A toy tyrannosaur with a fixed open mouth needs its upper row of teeth, dark against a grey head, as one piece for both sides.

Work from the gum plane, with zero at the corner of the mouth and forward along the jaw. Two 2.2 mm pegs cross the head 5 mm above this plane, at 6 and 25 mm forward. The posts that carry them leave a 3.1 mm gap on the centre line. Inside, the head is 32 mm wide at 5 mm behind zero, 30 mm at zero, 23 mm at 18 forward and 10 mm at 31 forward.

The lip hides the first 2.5 to 4.5 mm below the plane. The tongue passes 7.4 mm below it, about 5 mm behind zero, and nobody should see into the head there. The tongue is 14 mm wide at that place, and the wall behind the lower teeth begins 11.5 mm below the plane. The lower teeth stay 13 mm or more below the plane.

Children's fingers will go in, so the sharp-point test of EN 71-1 applies. Quantity: 200,000 a year.

One moulding in dark ABS gives the colour without paint and keeps all the teeth on one part. A 1.4 mm plate follows the jaw, 29.6 mm wide at the back and 7.6 mm at the front, inside the head's walls.

Seven teeth on each side hang 6 to 9.8 mm below the gum plane, so all of them show under the lip. Each is a wedge whose tip and edges are rounded to 0.8 mm, blunt enough that I expect it to pass the sharp-point test.

Two ears stand up from the plate, 3 mm thick for the 3.1 mm gap, with 2.3 mm holes for the pegs. The holes run across the direction in which the mould opens, so slides have to form them. At the back a wall hides the inside of the head. It is 31 mm wide, which leaves 0.5 mm at each cheek; at 28.6 mm it would leave a slit of 1.7 mm. Above the tongue it reaches 6.8 mm down and stops about 0.6 mm short of it. If it ended there all along, a gap 4.7 mm high and about 9 mm wide would stay open on each side of the tongue. So the tongue passes through a notch 15 mm wide, and on both sides of it the wall reaches 11 mm down, 0.5 mm short of the wall behind the lower teeth. The lower teeth stand on both sides of the tongue too, so the upper teeth, the tongue and the lower teeth have to go onto their pegs together.

The part in CadQuery (millimetres):

```python
"""Upper teeth. z = 0 is the gum plane, and z grows downward, toward the tips; x runs forward from the corner of the mouth."""

import cadquery as cq

WALL = 1.5
PIN_DRAFT = 0.6
SNUG = 0.1
PEG_D = 2.2
LUG = 1.5
UPPER_JAW = {"at": (-84, 161.5), "way": 169, "facing": -1, "ears": (6, 25), "throat": 6.8,
             "widths": ((-6, 14.8), (0, 14.3), (6, 13.1), (12, 12), (18, 10.6), (22, 9.6), (26, 7.8), (29, 5.7), (31, 3.8)),
             "teeth": ((1, 6), (6.5, 6.5), (12, 8.2), (18, 9.8), (23, 9.3), (26.7, 8), (29.7, 6.6))}
GUM_T, EAR_RISE, EAR_D = 1.4, 5, 5.4
THROAT_W, THROAT_END, NOTCH_W = 31, 11, 15  # the back wall's width, its reach beside the tongue, and the notch that the tongue passes through
TOOTH_W, TOOTH_T, TOOTH_TIP, TOOTH_R = 8, 3, (1.45, 1.65), 0.8  # a tip so round doesn't enter the sharp-point gauge of EN 71-1


def width_at(jaw, along):
    (a, u), (b, v) = next(pair for pair in zip(jaw["widths"], jaw["widths"][1:]) if along <= pair[1][0] or pair[1] == jaw["widths"][-1])
    return u + (v - u) * (along - a) / (b - a)


def tooth(jaw, along, length):
    """A wedge at the plate's edge, with its tip and its edges rounded."""
    ends = max(along - TOOTH_W / 2, jaw["widths"][0][0] + 0.5), min(along + TOOTH_W / 2, jaw["widths"][-1][0] - 0.2)
    behind, middle, ahead = (cq.Vector(x, width_at(jaw, x) - 0.15, -0.3) for x in (ends[0], along, ends[1]))
    foot, base = cq.Plane(origin=behind, xDir=ahead - behind, normal=(0, 0, 1)), (ahead - behind).Length
    tip = min(foot.toLocalCoords(middle).x + TOOTH_TIP[0] / 2, base) - 0.4

    def ring(x0, x1, y0, y1, z):
        return [foot.toWorldCoords(corner) for corner in ((x0, y0, z), (x1, y0, z), (x1, y1, z), (x0, y1, z))]

    root = ring(0, base, 0, -TOOTH_T, 0)
    end = ring(tip - TOOTH_TIP[0], tip, -0.3, -0.3 - TOOTH_TIP[1], length + 0.3)
    sides = [[root[i - 1], root[i], end[i], end[i - 1]] for i in range(4)]
    faces = [cq.Face.makeFromWires(cq.Wire.makePolygon(corners, close=True)) for corners in [root, end] + sides]
    wedge = cq.Workplane(obj=cq.Solid.makeSolid(cq.Shell.makeShell(faces)))
    return wedge.edges("not <Z").fillet(TOOTH_R)


def gums(jaw):
    """A row of teeth on its plate, with two ears that the head's pegs pass through."""
    outline = [*jaw["widths"], *((x, -y) for x, y in reversed(jaw["widths"]))]
    row = cq.Workplane("XY").polyline(outline).close().extrude(-GUM_T)
    for size in jaw["teeth"]:
        one = tooth(jaw, *size)
        row = row.union(one).union(one.mirror("XZ"))
    ears = (
        cq.Workplane("XY", origin=(0, 0, -GUM_T))
        .pushPoints([(along, 0) for along in jaw["ears"]])
        .rect(EAR_D, 2 * LUG)
        .extrude(-(EAR_RISE + EAR_D / 2 - GUM_T), taper=PIN_DRAFT)
    )
    back = jaw["widths"][0][0]
    wall = cq.Workplane("XY", origin=(back + WALL / 2, 0, 0)).rect(WALL, THROAT_W).extrude(THROAT_END, taper=PIN_DRAFT)
    # the notch is cut from below the wall's end up to its reach above the tongue
    notch = (
        cq.Workplane("XY", origin=(back + WALL / 2, 0, THROAT_END + 1))
        .rect(2 * WALL, NOTCH_W)
        .extrude(-(THROAT_END + 1 - jaw["throat"]), taper=PIN_DRAFT)
    )
    return row.union(ears).union(wall).cut(notch)


def ear_pins(jaw, length):
    return (
        cq.Workplane("XZ", origin=(0, -LUG - 1, -EAR_RISE))
        .pushPoints([(along, 0) for along in jaw["ears"]])
        .circle((PEG_D + SNUG) / 2)
        .extrude(-length)
    )


result = gums(UPPER_JAW).cut(ear_pins(UPPER_JAW, 4 * LUG))
```
